This replaceable gripping piece lets a clamp jaw hold oily steel sheet, 0.6 to 1.5 mm thick, on flanges only 25 mm wide, pressing with up to 620 N. Measured from the sheet's middle plane, the jaw's flat seat is at 13 mm; it is 18.4 mm long between two shoulders, on a head 14.5 mm wide and 9.5 mm thick, with an M8 thread through its middle for a low-head screw (head 13 mm across, 5 mm high). An identical piece faces it, the two should lie flat on 0.9 mm sheet under load, after about 0.3 mm of play and spring in the jaws, and 4,000 are needed yearly.

Play and spring of 0.3 mm take the two faces from 0.6 mm apart to 0.9 mm, so the teeth end 0.3 mm from the middle plane. The block is 22 mm wide for the 25 mm flange and 18 mm long for the seat.

The screw goes in from the gripping side. Its recess is 14 mm across and 7.2 mm deep, so the head stays 2.2 mm below the teeth and 5.5 mm of metal remains under it. Round the recess stand 20 pyramid teeth at 3 mm pitch, each with a 0.5 mm square land: 620 N / 5 mm² = 124 MPa on the sheet.

One screw is enough, because the shoulders of the jaw's seat stop the tip from turning: with 0.2 mm of play at each end and corners 7.25 mm from the middle, they do so after about 1.6°. Two walls on the back straddle the jaw's head with 0.9 mm of play on each side, too much for them to touch it first. Their channel is 16.3 mm wide, so its 0.5 mm root radii stay clear of the head.

Tool steel O1 hardens for wear. Investment casting forms the teeth, which would be slow to mill; the seats are then milled and the height ground.

The part in CadQuery (millimetres):

```python
"""Narrow tip. stock: what the casting carries on the two seats."""

from math import hypot
import cadquery as cq

HEAD_W = 14.5
SEAT_Y = 13
TIP_L, TIP_BACK, TIP_FACE, TIP_EDGE = 18, 17.5, 0.3, 0.6  # under load the teeth lie flat on 0.9 mm sheet
ROOT_R = 0.5  # in the corners of both seats
SADDLE_PLAY = 0.4  # beside the jaw's cast head, which must sit on the ground floor alone
SADDLE_W = HEAD_W + 2 * (SADDLE_PLAY + ROOT_R)
TOOTH_PITCH, TOOTH_LAND = 3, 0.5
TIP_SCREW_CLEAR = 8.5
TIP_HEAD_D = 13
NARROW_W, NARROW_FACE_W, NARROW_BEVEL, NARROW_TOOTH_H = 22, 18, 7, 1.5
NARROW_SEAT, NARROW_BORE = 7.5, TIP_HEAD_D + 2 * ROOT_R


def tooth_form(height, row_pitch=TOOTH_PITCH):
    """One pyramid tooth, its land at the tip's face."""
    return (
        cq.Workplane("XY", origin=(0, 0, TIP_FACE))
        .rect(TOOTH_LAND, TOOTH_LAND)
        .workplane(offset=height)
        .rect(TOOTH_PITCH - 0.2, row_pitch - 0.2)
        .loft(ruled=True)
    )


stock = 0

tooth, root = tooth_form(NARROW_TOOTH_H), TIP_FACE + NARROW_TOOTH_H
recess = (
    cq.Workplane("XY")
    .circle(NARROW_BORE / 2)
    .extrude(NARROW_SEAT - stock)
    .faces(">Z")
    .edges()
    .fillet(ROOT_R)
)

corners = [
    (NARROW_FACE_W / 2, root),
    (NARROW_W / 2, NARROW_BEVEL),
    (NARROW_W / 2, TIP_BACK),
    (SADDLE_W / 2, TIP_BACK),
    (SADDLE_W / 2, SEAT_Y + stock),
]
tip = (
    cq.Workplane("YZ")
    .polyline(corners + [(-y, z) for y, z in reversed(corners)])
    .close()
    .extrude(TIP_L / 2, both=True)
)
tip = tip.edges("|X").edges(">>Z[-2]").fillet(ROOT_R)
tip = tip.edges("|Z").edges("<Y or >Y").chamfer(TIP_EDGE)

columns, rows = TIP_L // TOOTH_PITCH, NARROW_FACE_W // TOOTH_PITCH
grid = [
    ((i - (columns - 1) / 2) * TOOTH_PITCH, (j - (rows - 1) / 2) * TOOTH_PITCH)
    for i in range(columns)
    for j in range(rows)
]
teeth = (
    cq.Workplane("XY")
    .pushPoints([(x, y) for x, y in grid if hypot(x, y) > NARROW_BORE / 2])
    .eachpoint(lambda loc: tooth.val().moved(loc))
)
screw_hole = cq.Workplane("XY").circle(TIP_SCREW_CLEAR / 2).extrude(TIP_BACK)

result = tip.union(teeth).cut(recess).cut(screw_hole)
```
